The operator of a laser cutting machine works at a touch screen over a keyboard shelf. This part joins the two.

Datum: the shelf's top is z = 0, its front edge y = 0, the screen's middle x = 0.

1. The screen weighs 5.1 kg and is 545 high. Its back leans 27 degrees away from the operator; the back's lower edge lies at y = 128.5, z = 45.5.
2. It has four M4 threads, 10 deep, on a 100 x 100 square, whose middle is 150 up the back.
3. The shelf is steel, 6 thick. Behind the keyboard, which ends at y = 120, it offers a tongue from x = -76 to 64, back to y = 205.
4. Cables rise through a 26 mm hole in the tongue at x = -6, y = 169, in a rubber grommet for a 22 mm hole in 6 mm plate. The grommet's bead needs the wider hole below that plate.
5. A steel arm 60 wide, for a button box, will be welded on behind the screen, 150 up.
6. Users push the top edge with up to 200 N.
7. 60 a year.

Screen and shelf meet at an angle, with a cable hole between them, so one strip of plate with two bends joins them. It is 6 mm S235, laser-cut and folded, welds to shelf and arm alike, and is powder-coated together with them.

The foot runs back from y = 128.5 to 200 on the tongue. At 130 wide it overhangs the tongue's right edge by 1 mm, which leaves no ledge for a seam there; it is welded across its front, under the bend, and along its rear edge. It leaves 8 mm behind the keyboard. Its 22 mm hole takes the grommet. A short upright lifts the plate to the screen's lower edge, and the second bend lays it back by 27 degrees, flat on the screen.

The worst place is the lower bend. A push of 200 N at the top edge acts some 586 mm away: 200 x 586 / (130 x 6² / 6) = 150 MPa, against 235 at yield. That settles the 130 mm width with 6 mm plate.

The leaning part is 220 long, 20 past the upper screws. Its four holes are 4.5 mm, drilled square to the slope, and M4 x 12 screws leave 6 mm in the threads.

CAD program (OpenSCAD, mm):

```openscad
// Screen bracket.

$fn = 96;

CLEAR_M4 = 4.5;  // ISO 273
ARM_X = 1290;
COLUMN_Y = 160;
SHELF_Z = 812;
SCREEN_T = 32;
SCREEN_TILT = 27;
SCREEN_Y = 100;
SCREEN_Z = 872;
SCREEN_X = 1296;
CONSOLE_T = 6;
SHELF_HOLE_Y = 169;
SHELF_HOLE_D = 22;
VESA = 100;  // VESA 100
VESA_UP = 150;
WIDTH = 130;
eps = 0.1;

function row(count, pitch, middle = 0) =
    [for (k = [0 : count - 1]) middle + pitch * (k - (count - 1) / 2)];

// The unit vector to the left of a heading.
function left(h) = [-sin(h), cos(h)];

// An arc about c, for a left turn from heading h1 to heading h2.
function arc(c, r, h1, h2) =
    let (n = ceil((h2 - h1) * $fn / 360))
    [for (i = [0 : n]) c - r * left(h1 + (h2 - h1) * i / n)];

// The section of a folded sheet. The points are the corners of one face, and
// the metal lies to their left; every bend turns left, with inside radius r.
module folded(points, t, r) {
    last = len(points) - 1;
    heading = [for (k = [0 : last - 1])
        let (d = points[k + 1] - points[k]) atan2(d.y, d.x)];
    centres = [for (k = [1 : last - 1])
        let (a = left(heading[k - 1]), b = left(heading[k]))
        points[k] + (a + b) * (r + t) / (1 + a * b)];

    near = [
        points[0],
        for (k = [1 : last - 1])
            each arc(centres[k - 1], r + t, heading[k - 1], heading[k]),
        points[last]
    ];
    far = [
        points[0] + t * left(heading[0]),
        for (k = [1 : last - 1])
            each arc(centres[k - 1], r, heading[k - 1], heading[k]),
        points[last] + t * left(heading[last - 1])
    ];
    polygon(concat(near, [for (i = [len(far) - 1 : -1 : 0]) far[i]]));
}

// The middle of the screen's lower front edge, above the shelf.
module on_screen() {
    translate([0, SCREEN_Y, SCREEN_Z - SHELF_Z])
        rotate([-SCREEN_TILT, 0, 0])
            children();
}

// The [y, z] of a point on the screen's back, z up along the screen.
function screen_back(z) = [
    SCREEN_Y + SCREEN_T * cos(SCREEN_TILT) + z * sin(SCREEN_TILT),
    SCREEN_Z - SHELF_Z - SCREEN_T * sin(SCREEN_TILT) + z * cos(SCREEN_TILT)
];

module vesa_holes() {
    on_screen()
        for (x = row(2, VESA), z = row(2, VESA, VESA_UP))
            translate([x, SCREEN_T - eps, z])
                rotate([-90, 0, 0])
                    cylinder(d = CLEAR_M4, h = CONSOLE_T + 2 * eps);
}

module screen_bracket() {
    low = screen_back(0);
    high = screen_back(VESA_UP + 70);
    points = [high, low, [low.x, 0], [COLUMN_Y + 40, 0]];

    difference() {
        rotate([90, 0, 90])
            linear_extrude(WIDTH, center = true)
                folded(points, CONSOLE_T, CONSOLE_T);
        vesa_holes();
        translate([ARM_X - SCREEN_X, SHELF_HOLE_Y, -eps])
            cylinder(d = SHELF_HOLE_D, h = CONSOLE_T + 2 * eps);
    }
}

screen_bracket();
```
